A motor's optical encoder turns its glass disc on a small spindle of its own, at up to 3,000 rpm, and we need 1,500 spindles a year. With the encoder's mounting face as datum, the parts along it are a coupling hub from 3.8 to 10.8 mm (6 mm bore, M3 set screw at 8.3 mm), two bearings of 8 x 16 x 5 mm starting at 14 and 24 mm and preloaded with 14 N that pushes their outer rings apart, a fixed dust wall from 29.2 to 31.5 mm with a 13 mm hole, and the disc, 50 mm across and 1.5 mm thick with a 12 mm bore, whose underside lies at 34 mm. The disc is read across a 0.3 mm gap, its track is centred within 3 µm under a microscope before its glue sets, and all pieces except the disc go on from the coupling's end.

What matters is that the disc's seat runs true to the bearings. I turn the shaft from 303 stainless bar, which cuts cleanly and doesn't rust, and grind the journal to 8.005 mm for a light press fit. A collet then holds the journal while the seat is cut.

A 10 mm neck makes the shoulder for the rear bearing at 29 mm and passes the dust wall's hole with 1.5 mm to spare all round. Behind it a 20 mm flange, 1.8 mm thick, gives the glass a broad face to be glued on. The pilot above it is 11.8 mm, so the disc can shift 0.1 mm either way while it is centred.

A groove of 7.6 mm diameter in front of the first bearing takes a snap ring, which keeps the bearings on the shaft. The front stub is 5.97 mm, an easy fit in the hub, and ends in a shoulder at 10.8 mm that fixes the hub's place. A flat on the stub takes the set screw and fixes the angle.

CAD program (CadQuery, mm):

```python
"""Encoder shaft."""

import cadquery as cq

STATOR_X = 43
RING_T = 3  # as faced; the welded stator is milled to its length within 0.05
STACK_L = 140
STACK_X = STATOR_X + RING_T
REAR_X = STACK_X + STACK_L + RING_T
REAR_BEARING = (20, 28.6, 47, 14)  # 6204
REAR_BEARING_Z = 44
ENCODER_SEAT_Z = 71
JOURNAL_GRIP = 0.0025
REAR_BEARING_X = REAR_X + REAR_BEARING_Z
STUB_X = REAR_BEARING_X + REAR_BEARING[3] + 2
STUB_FLAT_L = 6
STUB_PLAY = 0.015  # on the radius, in the coupling's H8 bores
ENCODER_X = REAR_X + ENCODER_SEAT_Z
HUB_L = 7
COUPLING_GAP = 0.4  # end float on each side of the coupling's disc; each hub lies against a shoulder
COUPLING_DISC_X = STUB_X + HUB_L + COUPLING_GAP
COUPLING_END = COUPLING_DISC_X + 2 * HUB_L + COUPLING_GAP
STUB_L = HUB_L - 0.2
SMALL_STUB_R, SMALL_FLAT, SMALL_SHOULDER_Z = 3, 2.5, COUPLING_END - ENCODER_X
ENCODER_SHAFT_Z = SMALL_SHOULDER_Z - STUB_L
HOUSING_H = 30
SMALL_BEARING = (8, 10.6, 16, 5)  # 688
SMALL_BEARING_Z, SMALL_SPACER_L, SMALL_WAVE_GAP = 14, 4, 1
SMALL_BEARING_END = SMALL_BEARING_Z + 2 * SMALL_BEARING[3] + SMALL_SPACER_L + SMALL_WAVE_GAP
SMALL_CLIP = (7.6, 9.6, 0.8, 0.9, 0)  # snap ring without lugs
DISC_BORE_R = 6
DISC_T = 1.5
DISC_Z = HOUSING_H + 4
DISC_SEAT_R, DISC_SEAT_T, DISC_PLAY = 10, 1.8, 0.1  # play in which the disc's track is centred
SMALL_JOURNAL_R = SMALL_BEARING[0] / 2 + JOURNAL_GRIP
ENCODER_SHAFT = [(SMALL_STUB_R - 0.4, ENCODER_SHAFT_Z), (SMALL_STUB_R - STUB_PLAY, ENCODER_SHAFT_Z + 0.4),
                 (SMALL_STUB_R - STUB_PLAY, SMALL_SHOULDER_Z), (SMALL_JOURNAL_R - 0.3, SMALL_SHOULDER_Z),
                 (SMALL_JOURNAL_R, SMALL_SHOULDER_Z + 0.5),
                 (SMALL_JOURNAL_R, SMALL_BEARING_END), (5, SMALL_BEARING_END), (5, DISC_Z - DISC_SEAT_T),
                 (DISC_SEAT_R, DISC_Z - DISC_SEAT_T), (DISC_SEAT_R, DISC_Z)]
DISC_PILOT = [(DISC_BORE_R - DISC_PLAY - 0.3, DISC_Z + DISC_T), (DISC_BORE_R - DISC_PLAY, DISC_Z + DISC_T - 0.3),
              (DISC_BORE_R - DISC_PLAY, DISC_Z), (DISC_SEAT_R, DISC_Z)]


def top_plane(height, z):
    """A plane parallel to the shaft's axis, at this height above it, that faces +Y; the stub's flat lies in it."""
    return cq.Plane(origin=(0, height, z), xDir=(1, 0, 0), normal=(0, 1, 0))


def half_section(points):
    """A closed contour of (radius, z), ready to revolve about Z."""
    return cq.Workplane("XZ").polyline(points).close()


def closed_to_axis(contour):
    return half_section([*contour, (0, contour[-1][1]), (0, contour[0][1])])


def annulus(inner, outer, z=0):
    return cq.Workplane("XY", origin=(0, 0, z)).circle(outer).circle(inner)


shaft = closed_to_axis([*ENCODER_SHAFT, *DISC_PILOT[-2::-1]]).revolve(360, (0, 0, 0), (0, 1, 0))
shaft = shaft.cut(annulus(SMALL_CLIP[0] / 2, 5, SMALL_BEARING_Z).extrude(-SMALL_CLIP[3]))
shaft = shaft.cut(cq.Workplane(top_plane(SMALL_FLAT, ENCODER_SHAFT_Z)).rect(10, 2 * STUB_FLAT_L).extrude(1))

result = shaft
```
